Inside each leg of a walking toy, a hidden link keeps the foot parallel to the body. It swings 6.9° each way, 1.5 times a second, in light grease.

Take the upper pivot as datum. It is a fixed 4 mm steel rod with a 0.5 end chamfer, pushed through after the leg is closed, so nobody can see or guide the link then; expect it to be 1.5 off centre. The lower pivot is 74 straight below, in the foot: two upright walls, inner faces 11.05 apart, each 1.35 thick, with open-topped slots of 3.75. The foot's cover then comes down over the link through an opening 7.6 wide, and its ribs close the slots from above. The leg's guide ribs leave 3.6 for the link's thickness, one pair about 31 below the rod. A screw boss of the leg, 7 in diameter, crosses the link's plane 5.1 ahead of the rod and 48 below it. A 0.45 N·m twist on the foot reaches the link at a lever of 8.5, as pull or push. Two per toy, 200,000 a year.

0.45 N·m over 8.5 mm is 53 N along the link, either way. Acetal suits it: it runs on steel and in the foot's plastic slots with a little grease, and one injection moulding gives bar, hub and pegs.

The bar is 6 × 3 mm and set 2.3 mm to the rear, so that it clears the screw boss by 0.9 mm, and by 0.7 mm at the end of the swing; a straight bar would run into it. Stress is 53/18 + 53 × 2.3/18 = 10 MPa, which is low. Pushed, a free bar of this length would buckle at about 66 N, little more than the load; the leg's ribs, 0.3 mm away on each side, hold its middle.

The hub is 7.2 mm long with a 4.15 mm bore, straight for 4.6 mm. Alone it could lean 1.9° on the rod, which is 2.4 mm at the foot; the foot's walls and the leg's ribs keep the link square. Each end opens into a funnel about 6 mm wide. The rod's tip is 3 mm after its chamfer, so it is caught 1.5 mm off centre.

Pegs of 3.6 mm drop into the foot's slots, where the cover's ribs hold them against a pull, and shoulders 10.8 mm apart centre the link between the walls. The mould parts in the bar's middle plane.

The model, in OpenSCAD:

```openscad
// Link. X rearward, Y up from the link rod. Parallel to the leg, from its hub on the link rod to its pegs in the foot. The hub's funnel catches the rod 1.5 off centre.

$fn = 96;

RIB_DRAFT = 0.6;
HIP_Z = 100;
ANKLE_Z = 26;
SLIP = 0.15;
ROD_D = 4;
ANKLE = [0, ANKLE_Z - HIP_Z];
LINK_T = 3;
LINK_W = 6;
LINK_SET = 2.3;
LINK_PEG_D = 3.6;
LINK_HUB = [7, 7.2];  // the hub's diameter and length
FRAME_X = 5.6;
FRAME_T = 1.2;

foot = [0, ANKLE[1]];
across_hub = LINK_HUB[0];
hub_l = LINK_HUB[1];
bore = (ROD_D + SLIP) / 2;
shoulder = FRAME_X - 0.2;
end = FRAME_X + FRAME_T + 0.4;
eps = 0.01;

// A round hole of diameter d at z0, which widens towards z1 and runs out past it by eps.
module post(d, z0, z1, draft = RIB_DRAFT) {
    high = z1 - z0 + eps;
    translate([0, 0, z0])
        cylinder(h = high, r1 = d / 2, r2 = d / 2 + high * tan(draft));
}

module both_ways() {
    children();
    mirror([0, 0, 1]) children();
}

module plate() {
    linear_extrude(LINK_T, center = true) {
        for (at = [[0, 0], foot])
            translate(at) circle(across_hub / 2 + 0.2);
        hull()
            for (y = [-2, ANKLE[1] + 2])
                translate([LINK_SET, y]) circle(d = LINK_W);
    }
}

module peg() {
    rotate_extrude()
        polygon([
            [0, 0], [2.6, 0], [2.5, shoulder],
            [LINK_PEG_D / 2, shoulder], [LINK_PEG_D / 2, end], [0, end]
        ]);
}

difference() {
    union() {
        plate();
        cylinder(h = hub_l, d = across_hub, center = true);
        translate(foot) both_ways() peg();
    }
    cylinder(h = hub_l + 2 * eps, r = bore, center = true);
    both_ways() post(2 * bore, hub_l / 2 - 1.3, hub_l / 2, 36);
    translate(foot) both_ways() post(1.4, 0, end);
}
```
